The right-hand hood of our press brake gets a dark band round its outer front corner, to carry the machine's badge. One per machine, 150 a year.

Take the hood's front face and outer side face as datum. Between them the corner is bevelled at 45 degrees, 40 mm along each face. The hood's inner edge leans 11 degrees from the vertical, its foot nearer the outer side. At the band's height this edge is about 580 inboard of the side face, and the side runs 280 back.

Two foam pads on the front face carry the band. They are 80 wide, 60 high and 10 thick, with centres 105 and 355 inboard of the side face. The band should look parallel to the hood everywhere. People can reach its edges. There is no load.

The band is for show, but it has to follow the corner evenly or the eye notices. I make it from one strip of 2 mm DC01, laser-cut and folded twice by 45 degrees, then painted black.

The pads hold it 10 mm off the hood. For the same gap along the bevel, its own bevel grows from 40 to 47 mm per side. The inside bend radius is 2.

It is 94 high, so the 60 mm pads stay hidden behind it. It starts 433 inboard at the top and 415 at the bottom, a slant of 11 degrees that matches the hood's leaning edge. Round the corner it runs back to 140 behind the front face. That part hangs free, which the stiff fold allows. Its cut edges are broken by 0.5, since hands reach them.

The part in CadQuery (millimetres):

```python
"""Badge strip, drawn in its place on the machine: x runs to the right from the machine's middle, y backward from the bend line, z up from the floor. The hood's front face lies at y = -200, its outer side face at x = 1525."""

import math
import cadquery as cq


def tan(degrees):
    return math.tan(math.radians(degrees))


SHEET = 2  # covers; every bend has an inside radius of one thickness


def setback(angle=90, t=SHEET):
    """From where a bend starts to the corner of its outer faces."""
    return 2 * t * tan(abs(angle) / 2)


EDGE_BREAK = 0.5  # of the cut edges of plates and sheets that a hand or a cable meets

HOOD_FRONT = -200
HOOD_SIDE = 1525
HOOD_BEVEL = 40
HOOD_LEAN = 11
BADGE_Z, BADGE_START, BADGE_END, BADGE_OFF = (2548, 2642), 1092, -60, 10

front, side = HOOD_FRONT - BADGE_OFF - SHEET, HOOD_SIDE + BADGE_OFF + SHEET
bevel = HOOD_BEVEL + (BADGE_OFF + SHEET) * (1 - tan(22.5))
edge = side - bevel - setback(45)
high = BADGE_Z[1] - BADGE_Z[0]
across = bevel * math.sqrt(2) - 2 * setback(45)
diagonal = setback(45) / math.sqrt(2)
corner_start = (side - bevel + diagonal, front + diagonal, BADGE_Z[0])
corner_end = (side - diagonal, front + bevel - diagonal, BADGE_Z[0])
side_start = front + bevel + setback(45)


def bend(plane):
    """A 45 degree bend that starts at the plane, with the outer face at its origin."""
    return (
        cq.Workplane(plane)
        .rect(SHEET, high, centered=False)
        .revolve(45, (2 * SHEET, 0), (2 * SHEET, 1))
    )


# Flats, with their cut edges broken up to the bends
front_flat = (
    cq.Workplane("XZ", origin=(0, front, 0))
    .polyline([
        (BADGE_START + high * tan(HOOD_LEAN), BADGE_Z[0]),
        (BADGE_START, BADGE_Z[1]),
        (edge, BADGE_Z[1]),
        (edge, BADGE_Z[0]),
    ])
    .close()
    .extrude(-SHEET)
    .edges("not (|Y or >X)")
    .chamfer(EDGE_BREAK)
)
corner_flat = (
    cq.Workplane(cq.Plane(corner_start, xDir=(1, 1, 0), normal=(0, 0, 1)))
    .box(across, SHEET, high, centered=False)
    .edges("|(1,1,0)")
    .chamfer(EDGE_BREAK)
)
side_flat = (
    cq.Workplane("XY", origin=(side - SHEET, side_start, BADGE_Z[0]))
    .box(SHEET, BADGE_END - side_start, high, centered=False)
    .edges("not (|X or <Y)")
    .chamfer(EDGE_BREAK)
)

front_bend = bend(cq.Plane((edge, front, BADGE_Z[0]), xDir=(0, 1, 0), normal=(1, 0, 0)))
side_bend = bend(cq.Plane(corner_end, xDir=(-1, 1, 0), normal=(1, 1, 0)))

result = front_flat.union(front_bend).union(corner_flat).union(side_bend).union(side_flat)
```
